Five lines run through a robot's hollow forearm to the wrist. The forearm turns by ±210° against the elbow, and the lines should twist along its whole length. They must therefore be held at the wrist end, where this part sits.

- It mounts on the flat end of the wrist casting, which has a 66 mm bore. Two M3 threads, 7 mm deep, lie opposite each other on a 75 mm circle.
- The forearm's tube, 84 mm inside, slides over it afterwards.
- It holds a slit rubber insert on the axis, 24.3 mm outside before it is pressed in and 10 mm long, which grips the lines.
- Before the insert goes in, 15 mm plugs pass through the same place one after another.
- Load: the pull and twist of the lines only.
- Dry and enclosed. 300 a year.

This is a flat strap across a bore with a hole in the middle, so it is laser-cut from 4 mm mild steel S235. It needs no second forming step, only tumbling to take the edges off and zinc plating.

The central hole is 24 mm. It squeezes the insert, and beforehand it lets a 15 mm plug pass beside the lines already drawn through.

The strap is 34 mm wide, which leaves 5 mm of steel on either side of the hole. Its ends follow a circle of 41.4 mm radius, 0.6 mm clear of the tube, so the tube slides over without touching.

Two 3.4 mm holes, 75 mm apart, take the M3 screws. Lines on the axis pull with little leverage, so two screws are enough. The insert is longer than the steel is thick and stands out by 3 mm on each side, which keeps the lines off the edges.

CAD program (OpenSCAD, mm):

```openscad
// Cable bridge.

$fn = 192;

TUBE_BORE = 84;
BRIDGE_HOLES = 75;
BRIDGE_BORE = 24;
BRIDGE_THICK = 4;
CLEAR = 3.4;  // M3

module bridge_outline() {
    offset(r = 2) offset(delta = -2)
        intersection() {
            circle(r = TUBE_BORE / 2 - 0.6);
            square([TUBE_BORE, BRIDGE_BORE + 10], center = true);
        }
}

// A flat frame with its screw holes.
module frame_outline() {
    difference() {
        bridge_outline();
        circle(d = BRIDGE_BORE);
        for (x = [-1, 1] * BRIDGE_HOLES / 2)
            translate([x, 0]) circle(d = CLEAR);
    }
}

linear_extrude(BRIDGE_THICK) frame_outline();
```
